A robotic mower's chassis needs its top half: a watertight cover that also carries the controls. Datum: ground under the rear axle, x rearward, z up, mm.

- Tub: flange at z 135, foam cord, its inner edge along (-349, ±34), (-268, ±108), (116, ±108); sixteen screw bosses at (-352, ±45), (-262, ±116.5), (126.5, ±42) and, along y ±118.5, at x -196, -118, -39, 36 and 92; 4.2 mm locating holes at (-157, ±118.5), the right one a slot. Beside the flange, at (56, ±125), round feet 18.6 mm thick rise to z 155.
- Height dial at x -163: 17 mm stem with an O-ring, 14 x 2, at z 196; the plate below it reaches z 190.2.
- Key board, 84 x 84 at x -69: top face z 187.3; screws at (-104, ±36) and (-50, ±36); display 22 x 52 at x -96; switches at x -69, y ±10 and ±30.
- Stop control: screws at (-16, ±18).
- Rain pins, 3 mm: (-130, -46), (-120, -46).
- Floating shell: 20 mm tubes at (-230, ±129, 162) and (56, ±125, 203), their mouths 6 mm lower, to be stopped after 5 mm. Four ribs in its nose, from z 140 up, and four in its tail, from z 172 up, meet the cover's end walls after the same 5 mm. The mower weighs 7.4 kg and runs at 0.42 m/s.

The shell's opening leaves y ±64 at z 198. IP45, sun; 30,000 a year.

The cover must seal, locate and take knocks from the shell: 0.5 x 7.4 kg x 0.42² = 0.65 J. PC-ABS is tough and moulds fine detail, so seats, stops and bearing all come in one shot. The console lies in the sun, which makes plain PC-ABS brittle, so the grade must be black and UV-stabilised.

- It parts at the sealing face, z 135. Walls are 3.5 mm, with 2 degrees of draft on the dome.
- The console's top lies at z 196, clear of the dial's plate, and is 112 mm wide, so it stays inside the shell's opening.
- The dial's bearing, 17.2 mm in bore, rises to z 200.5. Standing water would have to climb 4.5 mm above the console to get in; against jets, the stem's O-ring seals the bore.
- Two moulded dowels, 4 mm thick and 9 mm long, find the tub before the screws do.
- The end walls take a head-on knock, from the ribs in the shell's nose and tail, after 5 mm. Forks at the front tubes and ribs at the rear ones stop the shell sideways and when it slews, after the same travel.
- A recess 0.5 mm deep takes a keypad film, with 16 mm holes over the switches.
- Bosses for the stop control are blind, so their screws open no leak.
- The flange's edge, at y 115.5, would pass the tub's rear feet, at y 115.7, with only 0.2 mm to spare: too little for two mouldings 231 mm wide. So the edge has a notch 1 mm deep and 14 mm long at x 56 on either flank, which makes the gap 1.2 mm; the cord ends at y 113 and stays covered.

The part in CadQuery (millimetres):

```python
"""Lid."""

import math
import cadquery as cq


def oblong(x0, x1, y0, y1, r=0):
    return [(x0, y0, r), (x1, y0, r), (x1, y1, r), (x0, y1, r)]


BUMP = 5
POSTS, POST_LENGTH = [(-230, 129, 114), (56, 125, 155)], 48
SOCKET_D = 15
SOCKET_WALL = 2.5
WALL, DRAFT, LEAD_IN = 3.5, 1, 0.5
INSIDE_R = 1.8
ROOT_R = 1.2
TUB = [(-349, 34, 22), (-268, 108, 45), (116, 108, 22)]  # outside, at the rim
RIM_Z = 135
RIM_W = 7.5
EAR_Y = 118.5
LID_SCREWS = [(-352, 45), (-262, 116.5), (-196, EAR_Y), (-118, EAR_Y), (-39, EAR_Y), (36, EAR_Y), (92, EAR_Y), (126.5, 42)]
LID_DOWELS, DOWEL_D, DOWEL_L = [(-157, EAR_Y)], 4, 9  # they enter the tub before the dial's stem enters its bearing
LID_TOP = [(-380, 146, 0), (-298, 146, 20), (-250, 172, 20), (-82, 172, 20), (-55, 181, 20), (140, 181, 0)]
CONSOLE, CONSOLE_Z, LID_DRAFT = oblong(-220, 22, -56, 56, 24), 196, 2
BIG_CLEAR = 4.4
SMALL_PILOT = 2.3
CUT_X = -163
PLATE_Z = 187.5
PLATE_T = 2.7
DIAL_D = 68
DIAL_RECESS_D = 90
KEYPAD, DISPLAY, KEYS = oblong(-113, -56, -41, 41, 5), oblong(-107, -85, -26, 26, 2), [(-69, 10), (-69, 30)]
BEZEL_W, BEZEL_H, KERB, KERB_H = 1.6, 1.4, oblong(-140, 0, 49.6, 52.8, 1), 3
FILM_SINK = 0.5
FILM_WINDOW = 4.2
KEY_HOLE = 16
STOP_SCREWS, RAIN_PINS = [(-16, 18)], [(-130, -46), (-120, -46)]
KEY_Z = 185.7
KEY_SCREWS = [(-104, 36), (-50, 36)]
BOARD_T = 1.6


def tan(degrees):
    return math.tan(math.radians(degrees))


def both(places):
    """Each place and its twin on the other flank."""
    return [(x, s * y, *rest) for x, y, *rest in places for s in ((-1, 1) if y else (1,))]


def whole(half):
    """The corners of a half outline's mirror image, then its own in reverse."""
    return [(x, -y, *rest) for x, y, *rest in half] + [p for p in half[::-1] if p[1]]


def outline(corners, z=0, grow=0):
    """A closed outline through corners (x, y, radius), moved outward by grow."""
    points = [cq.Vector(c[0], c[1], z) for c in corners]
    way = math.copysign(1, sum(a.cross(b).z for a, b in zip(points, points[1:] + points[:1])))
    runs = []
    for k, (p, corner) in enumerate(zip(points, corners)):
        a, b = (p - points[k - 1]).normalized(), (points[(k + 1) % len(points)] - p).normalized()
        out = cq.Vector(a.y + b.y, -a.x - b.x, 0) * (way / (1 + a.dot(b)))
        turn, p = math.copysign(1, a.cross(b).z) * way, p + out * grow
        r = max(corner[2] + turn * grow, 0.2) if len(corner) > 2 and corner[2] else 0
        leg = r * math.sqrt((1 - a.dot(b)) / (1 + a.dot(b)))
        runs.append((p - a * leg, p - (out - out.normalized()) * (turn * r), p + b * leg))
    edges = []
    for (start, middle, end), following in zip(runs, runs[1:] + runs[:1]):
        if (end - start).Length > 1e-6:
            edges.append(cq.Edge.makeThreePointArc(start, middle, end))
        if (following[0] - end).Length > 1e-6:
            edges.append(cq.Edge.makeLine(end, following[0]))
    return cq.Wire.assembleEdges(edges)


def pad(corners, z0, z1, draft=0, grow=0):
    """An outline at z0 extruded to z1; it narrows by draft on the way."""
    base = outline(corners, z0, grow)
    if not draft:
        return cq.Workplane(obj=cq.Solid.extrudeLinear(base, [], cq.Vector(0, 0, z1 - z0)))
    end = outline(corners, z1, grow - abs(z1 - z0) * tan(draft))
    return cq.Workplane(obj=cq.Solid.makeLoft([base, end], True))


def pad_y(corners, y0, y1, draft=0, grow=0):
    """The same for an outline in x and z."""
    return pad(corners, -y0, -y1, draft, grow).rotate((0, 0, 0), (1, 0, 0), 90)


def pad_x(corners, x0, x1, draft=0, grow=0):
    """The same for an outline in y and z."""
    return pad(corners, x0, x1, draft, grow).rotate((0, 0, 0), (1, 1, 1), 120)


def post(d, z0, z1, places, draft=0):
    """Round bosses or holes at places (x, y), d across at z0; they narrow by draft toward z1."""
    height = abs(z1 - z0)
    if draft:
        solid = cq.Solid.makeCone(d / 2, d / 2 - height * tan(draft), height)
    else:
        solid = cq.Solid.makeCylinder(d / 2, height)
    planes = [cq.Plane((x, y, z0), (0.8, 0.6, 0), (0, 0, z1 - z0)) for x, y in places]
    return cq.Workplane().newObject([solid.moved(cq.Location(plane)) for plane in planes])


def creases(body):
    """The sharp edges of a body above the rim."""

    def sharp(edge):
        middle = edge.positionAt(0.5)
        if middle.z < RIM_Z + 0.1:
            return False
        sides = [face.normalAt(middle) for face in edge.ancestors(body.val(), "Face").Faces()]
        return math.degrees(sides[0].getAngle(sides[-1])) > 30

    return body.edges().filter(sharp)


def lid_form(depth=0):
    """The lid's dome and console, or what lies depth inside them."""
    dome = pad(whole(TUB), RIM_Z - depth, 200, LID_DRAFT, -depth + depth * tan(LID_DRAFT)).intersect(
        pad_y([*LID_TOP, (140, 120, 0), (-380, 120, 0)], -120, 120, grow=-depth)
    )
    dome = creases(dome).fillet(INSIDE_R + WALL - depth)
    console = pad(CONSOLE, CONSOLE_Z - depth, 165, -5, -depth * 0.9).faces(">Z").edges().fillet(INSIDE_R if depth else 3)
    return creases(dome.union(console)).fillet(INSIDE_R + depth)


def shell_stops():
    """A fork and two ribs on the lid's +y flank. The shell's tubes meet them after BUMP, so that the shell can't be slewed into a wheel."""
    (x, y, z), (rear_x, rear_y, rear_z) = POSTS
    reach, wall, t = SOCKET_D / 2 + SOCKET_WALL + BUMP, TUB[1][1] - 2.5, 2.5
    top, tip = z + POST_LENGTH, y + BUMP + 1.5
    plan = [(x - 29, wall), (x + 29, wall), (x + 23, tip, 2.8), (x - 23, tip, 2.8)]
    mouth = oblong(x - reach, x + reach, y - reach, y + 30, reach - 0.5)
    web = pad(oblong(x - t / 2, x + t / 2, wall, y), RIM_Z, top, 0.6)
    pockets = pad(plan, RIM_Z, top, -0.6, -t).cut(pad(mouth, RIM_Z, top, 0.6, t)).cut(web)
    stops = pad(plan, RIM_Z, top, 0.6).cut(pad(mouth, RIM_Z, top + 1, -0.6)).cut(pockets)
    face, top_rib = rear_y - reach + 0.5, rear_z + POST_LENGTH
    rib = pad_x(
        [
            (face + 0.7, RIM_Z),
            (face, top_rib, 1),
            (face - 5, top_rib, 1),
            (face - 32, LID_TOP[-1][1] - 2),
            (wall - 0.8, LID_TOP[-1][1] - 2),
            (wall, RIM_Z),
        ],
        rear_x - 10,
        rear_x + 10,
    )
    for dx in (-4.5, 4.5):
        slab = pad(oblong(rear_x + dx - 1.6, rear_x + dx + 1.6, 60, 130), RIM_Z - 1, top_rib + 1, 0.55)
        stops = stops.union(rib.intersect(slab))
    return stops


STEM_KEY = 198.5
DIAL_BORE = 17.2
DIAL_FLOAT = 0.8

under = CONSOLE_Z - WALL
lid = lid_form().union(pad(whole(TUB), RIM_Z, RIM_Z + WALL, DRAFT, RIM_W))
root = lid.faces("|Z").faces(">Z[1]").val().innerWires()[0]
lid = lid.newObject(root.Edges()).fillet(ROOT_R)
lid = (
    lid.union(post(9, RIM_Z, RIM_Z + WALL, both(LID_SCREWS + LID_DOWELS), DRAFT))
    .union(shell_stops().mirror("XZ", union=True))
    .cut(lid_form(WALL))
    .cut(post(BIG_CLEAR, RIM_Z, RIM_Z + WALL, both(LID_SCREWS)))
)
dowel = (
    cq.Workplane("XZ")
    .polyline(
        [
            (0, RIM_Z - DOWEL_L),
            (DOWEL_D / 2 - 1, RIM_Z - DOWEL_L),
            (DOWEL_D / 2 - 0.15, RIM_Z - DOWEL_L + 2),
            (DOWEL_D / 2, RIM_Z),
            (0, RIM_Z),
        ]
    )
    .close()
    .revolve(360, (0, 0, 0), (0, 1, 0))
    .rotate((0, 0, 0), (0, 0, 1), 7)
)
for x, y in both(LID_DOWELS):
    lid = lid.union(dowel.translate((x, y, 0)))

# notches in the flange's edge, 1 deep, clear the tub's rear feet
notch = TUB[1][1] + RIM_W - 1
for x, y, _ in both(POSTS[1:]):
    lid = lid.cut(pad(oblong(x - 7, x + 7, *sorted((math.copysign(notch, y), y)), 0.5), RIM_Z, RIM_Z + WALL, -DRAFT))

# the dial's dish and its bearing
dial = [(CUT_X, 0)]
dish, bearing = PLATE_Z + PLATE_T + DIAL_FLOAT, STEM_KEY + 2
lid = (
    lid.union(post(DIAL_RECESS_D + 4, under + 1, dish, dial, 20))
    .cut(post(DIAL_RECESS_D, CONSOLE_Z, CONSOLE_Z - 2, dial, 35))
    .union(post(DIAL_BORE + 5.3, CONSOLE_Z - 3, bearing, dial, 0.6))
    .cut(post(DIAL_BORE, dish, bearing, dial, -0.55))
    .cut(post(DIAL_BORE + 2, dish, dish + 1.2, dial, 45))
    .cut(post(DIAL_BORE + 0.2 + 2 * LEAD_IN, bearing, bearing - LEAD_IN - 0.2, dial, 45))
)
# the index that the ticks are read against
lid = lid.cut(pad(oblong(CUT_X + DIAL_D / 2 + 2, CUT_X + DIAL_D / 2 + 8, -0.6, 0.6), CONSOLE_Z - 2.5, CONSOLE_Z - 1))

# keypad, display and keys
film = pad(KEYPAD, CONSOLE_Z - FILM_SINK, CONSOLE_Z, grow=0.3).cut(pad(DISPLAY, under, CONSOLE_Z, grow=FILM_WINDOW - 0.3))
bezel = pad(DISPLAY, CONSOLE_Z, CONSOLE_Z + BEZEL_H, 15, FILM_WINDOW - 0.3).cut(
    pad(DISPLAY, CONSOLE_Z, CONSOLE_Z + BEZEL_H, -5, FILM_WINDOW - 0.3 - BEZEL_W)
)
kerb = pad(KERB, CONSOLE_Z, CONSOLE_Z + KERB_H, 12)
lid = (
    lid.cut(film)
    .union(bezel)
    .union(kerb.mirror("XZ", union=True))
    .cut(pad(DISPLAY, under, CONSOLE_Z))
    .cut(post(KEY_HOLE, under, CONSOLE_Z, both(KEYS)))
    .union(post(6.5, KEY_Z + BOARD_T, under + 1, both(KEY_SCREWS), -DRAFT))
    .cut(post(SMALL_PILOT, KEY_Z, KEY_Z + BOARD_T + 7, both(KEY_SCREWS)))
)

# blind bosses for the stop button's base, seats of the rain electrodes
lid = (
    lid.union(post(6.5, under + 1, CONSOLE_Z - 10, both(STOP_SCREWS), DRAFT))
    .union(post(7, under + 1, under - 4, RAIN_PINS, DRAFT))
    .cut(post(SMALL_PILOT, CONSOLE_Z, CONSOLE_Z - 8, both(STOP_SCREWS)))
    .cut(post(3.1, CONSOLE_Z, under - 4, RAIN_PINS))
)

result = lid
```
